- Job: the closed electrical circuit of an induction motor's rotor. It also stirs the air inside the sealed motor and offers places for balancing washers.
- Duty: 7.5 kW at 2,850 rpm or more, two poles, 50 Hz, both directions.
- Rotor core: 160 mm long, 97.2 mm across; its front face is the datum. It has 20 closed slots, skewed 15 degrees over the length. Each tapers from a 3.9 mm radius centred 43.9 mm from the axis to a 2 mm radius centred at 32 mm.
- Shaft: pressed in afterwards from the front. It is 44 mm across in front of the core and about 42 mm behind.
- Stator: the finished rotor slides in from the front through a 98 mm bore.
- Bearing hubs: they begin 30 mm in front of the datum and 197 mm behind it.
- Supply: foundries pour iron, zinc and aluminium casting alloys, but no pure aluminium.
- We need 20,000 a year.

Twenty bars and two rings have to become one conductor, so I pour them in one go through the hot core, in a steel die. A356 is a casting alloy the foundries can pour. It conducts less well than pure aluminium, so the sections are generous.

The slots give bars of 101 mm². With two poles, each ring carries 1 / (2 x sin 9°) = 3.2 times a bar's current. At 16 mm thick it has about 390 mm², 3.9 times a bar's section, so it is not the bottleneck.

The rings reach from radius 23 to 48.2 mm. That covers every bar end, clears the shaft's collar by 1 mm and passes the stator bore with 0.8 mm to spare.

Each ring has seven straight radial blades, which stir the air equally in both directions. Between them stand seven tapered pegs, 6 mm at the root, for balancing washers. Both are 11 mm high, which leaves 3 mm to the front hub. Rings and blades have about 2 degrees of draft.

The part in CadQuery (millimetres):

```python
"""Cage. x runs back along the shaft's axis; the datum, the rotor core's front face, is at x = 73."""

from math import sqrt
import cadquery as cq

CORE_X0 = 73
CORE_L = 160
CORE_X1 = CORE_X0 + CORE_L
BARS, SKEW, BAR = 20, 15, ((43.9, 3.9), (32, 2))  # centre and radius of a bar's head and foot
RING_R0, RING_R1, RING_T = 23, 48.2, 16
WAFTERS, WAFTER_R, WAFTER_H, PEG_R = 7, 41, 11, 3


def around(shape, angle):
    return shape.rotate((0, 0, 0), (1, 0, 0), angle)


def cage_bars():
    (head, big), (foot, small) = BAR
    lean = (big - small) / (head - foot)
    a, b = (big * sqrt(1 - lean**2), head - big * lean), (small * sqrt(1 - lean**2), foot - small * lean)
    bar = (
        cq.Workplane("YZ", origin=(CORE_X0, 0, 0))
        .moveTo(*a)
        .threePointArc((0, head + big), (-a[0], a[1]))
        .lineTo(-b[0], b[1])
        .threePointArc((0, foot - small), b)
        .close()
        .twistExtrude(CORE_L, SKEW)
    )
    return [around(bar, k * 360 / BARS) for k in range(BARS)]


def cage_rings():
    end = CORE_X1 + RING_T
    ring = (
        cq.Workplane("XY")
        .polyline([(CORE_X1, RING_R0), (CORE_X1, RING_R1), (end, RING_R1 - 0.6), (end, RING_R0 + 0.6)])
        .close()
        .revolve(360, (0, 0, 0), (1, 0, 0))
        .faces(">X")
        .edges()
        .fillet(1)
    )
    # blades that stir the air inside
    blade = (
        cq.Workplane("YZ", origin=(end, WAFTER_R, 0))
        .placeSketch(cq.Sketch().rect(10, 4).vertices().fillet(1.2))
        .extrude(WAFTER_H, taper=2)
    )
    # pegs, without the balancing washers that differ from rotor to rotor
    peg = cq.Workplane(
        obj=cq.Solid.makeCone(PEG_R, PEG_R - 0.4, WAFTER_H, cq.Vector(end, WAFTER_R, 0), cq.Vector(1, 0, 0))
    )
    for k in range(WAFTERS):
        ring = ring.union(around(blade, k * 360 / WAFTERS))
        ring = ring.union(around(peg, (k + 0.5) * 360 / WAFTERS))
    return ring.mirror("YZ", (CORE_X0 + CORE_L / 2, 0, 0), union=True)


cage = cage_rings()
for bar in cage_bars():
    cage = cage.union(bar)

result = cage
```
